Background: a small motor turns at up to 13,000 rpm and drives a plastic gear through this pinion.

- Motor shaft 1.5 across, with a straight knurl 1.53 over its ridges; the pinion must stay on it without glue.
- Mating wheel: 47 teeth, module 0.3, 20° pressure angle, shifted in by 0.3 module, 1.3 mm wide, 9.0 mm away. Ratio 47:13, backlash 0.07 mm.
- Room: a chamber at least 5.1 mm across and 2.2 mm high, between the motor's nose and a fixed roof.
- Stall torque 0.009 N m, reversing constantly.
- Greased, -10 to 60 °C.
- 20,000 a year.

Brass C360 hobs cleanly at module 0.3 and holds a press fit that plastic would creep out of. The blank is turned and the 13 teeth are hobbed on the bore, so they run true to the shaft.

The bore is 1.5, the shaft's own size. Only the knurl's ridges bite, and the thin hub is not stretched: between bore and tooth root there is just 0.89 mm. A 0.15 chamfer starts it on the shaft.

Shifting the teeth out by 0.3 module thickens their roots and makes the pinion 4.68 across, still clear of the chamber. The tooth force is only 0.009 / 0.00195 = 4.6 N. A length of 1.7 covers the 1.3 wheel with some to spare at both ends.

The model, in OpenSCAD:

```openscad
// Motor pinion.

$fn = 96;

MODULE = 0.3;
TEETH = 13;
PRESSURE_ANGLE = 20;
SHIFT = 0.3;  // profile shift, in modules
TIP_CLEARANCE = 0.1;
PINION_THINNING = 0.06;  // modules that come off each pinion's teeth; the wheel gives the rest of the backlash
ROOT_ROUND = 0.45;  // least depth of each gap's round arc, in modules; here the arc reaches up to the base circle and is 0.64 deep
PINION_FACE = 1.7;
PINION_LEAD_IN = 0.15;
MOTOR_SHAFT_D = 1.5;

ARC_STEPS = 16;
eps = 0.01;

pitch = 360 / TEETH;
base = MODULE * TEETH / 2 * cos(PRESSURE_ANGLE);
tip = MODULE * (TEETH / 2 + 1 + SHIFT);
root = tip - 2 * MODULE - TIP_CLEARANCE;
foot = max(base, root + ROOT_ROUND * MODULE);

function polar(radius, degrees) = radius * [cos(degrees), sin(degrees)];

// The involute function, in degrees.
function involute(angle) = tan(angle) * 180 / PI - angle;

// Half the angle that a tooth spans at that radius.
function half_tooth(radius) =
    (90 + (2 * SHIFT * tan(PRESSURE_ANGLE) - PINION_THINNING) * 180 / PI) / TEETH
    + involute(PRESSURE_ANGLE) - involute(acos(base / radius));

function flank(radius, middle, side) = polar(radius, middle + side * half_tooth(radius));

function centre(a, b, c) =
    let (u = b - a, v = c - a)
    a + [v.y * (u * u) - u.y * (v * v), u.x * (v * v) - v.x * (u * u)] / (2 * cross(u, v));

// Points on the arc from a through b to c, without c itself.
function arc(a, b, c) =
    let (
        m = centre(a, b, c),
        r = a - m,
        sweep = 2 * atan2(cross(b - a, c - b), (b - a) * (c - b))
    )
    [for (i = [0 : ARC_STEPS - 1])
        let (t = sweep * i / ARC_STEPS)
        m + [r.x * cos(t) - r.y * sin(t), r.x * sin(t) + r.y * cos(t)]];

// One tooth and the gap after it.
function tooth(middle) =
    let (half_way = (foot + tip) / 2)
    concat(
        arc(flank(foot, middle, -1), flank(half_way, middle, -1), flank(tip, middle, -1)),
        arc(flank(tip, middle, -1), polar(tip, middle), flank(tip, middle, 1)),
        arc(flank(tip, middle, 1), flank(half_way, middle, 1), flank(foot, middle, 1)),
        arc(flank(foot, middle, 1), polar(root, middle + pitch / 2), flank(foot, middle + pitch, -1))
    );

// An involute spur gear with round roots, the middle of one tooth at that angle.
module spur(tooth_at) {
    polygon([for (k = [0 : TEETH - 1]) each tooth(tooth_at + k * pitch)]);
}

difference() {
    linear_extrude(PINION_FACE) spur(180);

    // Motor shaft bore
    translate([0, 0, -eps])
        cylinder(h = PINION_FACE + 2 * eps, d = MOTOR_SHAFT_D);

    // Lead-in
    translate([0, 0, -eps])
        cylinder(
            h = PINION_LEAD_IN + 2 * eps,
            r1 = MOTOR_SHAFT_D / 2 + PINION_LEAD_IN + eps,
            r2 = MOTOR_SHAFT_D / 2 - eps
        );
}
```
